A counter wheel measures how much tether a sewer camera has drawn out. It presses the tether from above; this roller backs it from below.

- The tether is 8.9 mm thick and runs straight and level at up to 0.65 m/s, wet and gritty.
- The roller turns on a fixed 8 mm stainless pin, whose axis is 10.45 mm below the tether's axis.
- The pin is held between two plates 42 mm apart. The tether runs midway.
- The wheel presses with 18 N.
- The roller must turn easily, or the gritty tether slides over it and wears a flat on it. Nobody will oil it.
- One for each of 150 systems a year.

The tether's underside is 10.45 - 4.45 = 6 mm above the pin's axis, so the roller is 12 mm across. Over an 8.1 mm bore that leaves a wall of just under 2 mm, too little for a ball bearing. The roller has to be its own bearing.

Acetal runs dry on stainless steel and takes up hardly any water. At 0.65 m/s the roller makes about 1000 turns a minute, but the load is only 18 N. Even if just the middle 16 mm carries it, the pressure in the bore is 0.14 MPa.

I make it 41.4 mm long, almost the full gap. The plates keep it in place with 0.6 mm of play, and no spacers are needed. It is cut from acetal rod in a collet, with the bore reamed and the outer edges chamfered by 0.5 mm, so that they don't scrape the plates.

CAD program (CadQuery, mm):

```python
"""Pinch roller."""

import cadquery as cq

GUIDE_W = 42
PINCH_D = 12
ROLLER_PIN = 8


def both(size, centre=0):
    return centre - size / 2, centre + size / 2


def sleeve_profile(bore, d, z, c=0.3):
    """A ring with its outer edges chamfered by c."""
    return [(bore / 2, z[0]), (d / 2 - c, z[0]), (d / 2, z[0] + c), (d / 2, z[1] - c), (d / 2 - c, z[1]), (bore / 2, z[1])]


PINCH_PROFILE = sleeve_profile(ROLLER_PIN + 0.1, PINCH_D, both(GUIDE_W - 0.6), 0.5)

result = cq.Workplane("XZ").polyline(PINCH_PROFILE).close().revolve(360, (0, 0, 0), (0, 1, 0))
```
